Three equal pulleys guide the 2 mm steel wire ropes of a hand lift, two turning a rope by 90° and one by 180°, so 9,000 are needed for 3,000 machines a year. Each runs on a fixed 6 mm steel axle, with the rope's centreline 22 mm from the axle and in the middle of the pulley's width; the tightest seat is a shoulder 10 mm long, and nothing may reach beyond 26 mm radius. The rope moves 155 mm per stroke at hand speed and pulls 87 N if the lift's gas spring fails, which puts 174 N on the pulley that turns it right round; the pulleys sit inside a machine in a fume hood and get no grease.

A full stroke turns the pulley only 155 / 22 = 7 radians, little more than once, so a plain bore is enough and a ball bearing would add nothing. Acetal runs dry on steel and is turned quickly from bar, with bore and groove true to each other.

The bore is 6.1 mm and the width 9.6 mm, which leaves 0.4 mm of end play on the 10 mm shoulder. The worst load presses on the bore with 174 / (6 x 9.6) = 3 MPa, a low value for such slow turning.

The groove's floor has 21 mm radius, which puts the centre of a 2 mm rope at 22 mm. That is a bend 22 times the rope's thickness across. The groove is 3 mm wide, so the rope lies free between its walls. The flanges reach 24 mm radius, 1 mm past the rope's outside, and help to keep it in when it goes slack.

The part in CadQuery (millimetres):

```python
"""Rope pulley."""

import cadquery as cq

PULLEY_R = 22
PULLEY_W = 9.6

ROPE_PULLEY = [(3.05, -PULLEY_W / 2), (PULLEY_R + 2, -PULLEY_W / 2), (PULLEY_R + 2, -1.5), (PULLEY_R - 1, -1.5),
               (PULLEY_R - 1, 1.5), (PULLEY_R + 2, 1.5), (PULLEY_R + 2, PULLEY_W / 2), (3.05, PULLEY_W / 2)]

result = cq.Workplane("XZ").polyline(ROPE_PULLEY).close().revolve(360, (0, 0, 0), (0, 1, 0))
```
